Rubber safety strips wrap both ends of a mobile robot and finish on its flat steel sides. Each strip end needs a cover, so that cart legs do not catch and peel it. Datum: the strip's end face, on its centre line, at the steel surface.

- Butt against a strip 17 mm high and 16 mm deep.
- Stand slightly prouder than the strip.
- Use two M3 threads in the steel side, 36 and 47 mm from the datum.
- Stay within 8.5 mm below the centre line, where the steel side ends, and 12 mm above it, where a screw head sits.
- Stay within 20 mm of the steel surface, to keep the robot narrow.
- Take scrapes from cart legs, indoors.
- Fit all four strip ends.
- 1,600 a year.

At 1,600 a year a small two-part mould pays, so I mould the cap in black ABS. It is symmetrical about its centre line, so one shape fits all four strip ends.

The block is 28 mm long and 17 mm high, matching the strip, and 17.5 mm deep, so a cart leg meets the cap 1.5 mm before the rubber. Its outer edges have a 2 mm rounding to let a leg that comes along the strip slide off. A leg that comes the other way, along the bare steel, would catch on a nearly square inner end, 15 mm above the tab. So that end slopes at 45 degrees, from full depth at 13 mm from the datum down to the tab at 28 mm, with the pocket kept 2 mm beneath the slope. Such a leg meets the tab's own end first. Left square, that would be a step of 2.5 mm, so its upper edge has a 2 mm chamfer, which leaves a step of 0.5 mm and clears the outer screw's head by 1 mm.

A solid block would sink as it cools. I hollow it from the side that lies on the steel, leaving walls of about 2 mm with 1 mm roundings at the bottom of the pocket. Outside and pocket both taper by 1.5 degrees, so the cap leaves the mould straight, without slides.

The screws go through a tab 2.5 mm thick that reaches 25 mm past the block. There the low heads stay well below the cap's face. The tab is 15 mm high, and its holes are 3.4 mm.

The part in OpenSCAD (millimetres):

```openscad
// Bumper cap. A cored block that ends the bumper strip at x = 0, with a screw tab; z points away from the shell.

$fn = 96;

BUMPER_H = 17;
CAP_L = 28;
CAP_D = 17.5;
CAP_TAB = 25;
CAP_TAB_T = 2.5;
CAP_SCREWS = [36, 47];
CAP_WALL = 2;  // its inside corners are rounded with half of it
CLEAR_3 = 3.4;
CAP_CHAMFER = 2;  // on the upper edge of the tab's end
TAPER = 1.5;
eps = 0.01;

// The block or, with an inset, its pocket: its walls and its 45 degree slope run on below z = 0.
module block(inset, corner, rounding) {
    low = -2 * rounding;
    top = CAP_D - inset - rounding;  // centre height of the upper rounding
    half_w = BUMPER_H / 2 - inset;
    slope = CAP_L + CAP_TAB_T - (inset + rounding) * sqrt(2);  // x + z of the slope's rounding centres

    hull()
        for (side = [-1, 1]) {
            // Tapered corner at the outer end
            translate([inset + corner, side * (half_w - corner), 0])
                rotate_extrude()
                    intersection() {
                        hull() {
                            translate([corner - top * tan(TAPER) - rounding / cos(TAPER), top])
                                circle(rounding);
                            polygon([[0, low], [corner - low * tan(TAPER), low], [0, 0]]);
                        }
                        translate([0, low - 1])
                            square([corner + 1, CAP_D - low + 2]);
                    }
            // Rounded side of the slope
            for (z = [low, top])
                translate([slope - z, side * (half_w - z * tan(TAPER) - rounding / cos(TAPER)), z])
                    sphere(rounding);
        }
}

module tab() {
    end = CAP_L + CAP_TAB;
    intersection() {
        translate([0, 0, -2])
            linear_extrude(CAP_TAB_T + 3)
                difference() {
                    translate([CAP_L - 6, -(BUMPER_H - 2) / 2])
                        offset(3) offset(delta = -3)
                            square([CAP_TAB + 6, BUMPER_H - 2]);
                    for (x = CAP_SCREWS)
                        translate([x, 0])
                            circle(CLEAR_3 / 2);
                }
        // Side view with the chamfered end
        rotate([90, 0, 0])
            linear_extrude(BUMPER_H, center = true)
                polygon([
                    [0, -1],
                    [end + eps, -1],
                    [end + eps, CAP_TAB_T - CAP_CHAMFER - eps],
                    [end - CAP_CHAMFER, CAP_TAB_T],
                    [0, CAP_TAB_T]
                ]);
    }
}

difference() {
    intersection() {
        union() {
            block(0, 3, 2);
            tab();
        }
        // Flat underside at z = 0
        translate([-1, -BUMPER_H, 0])
            cube([CAP_L + CAP_TAB + 2, 2 * BUMPER_H, CAP_D + 1]);
    }
    block(CAP_WALL, 1.5, CAP_WALL / 2);
}
```
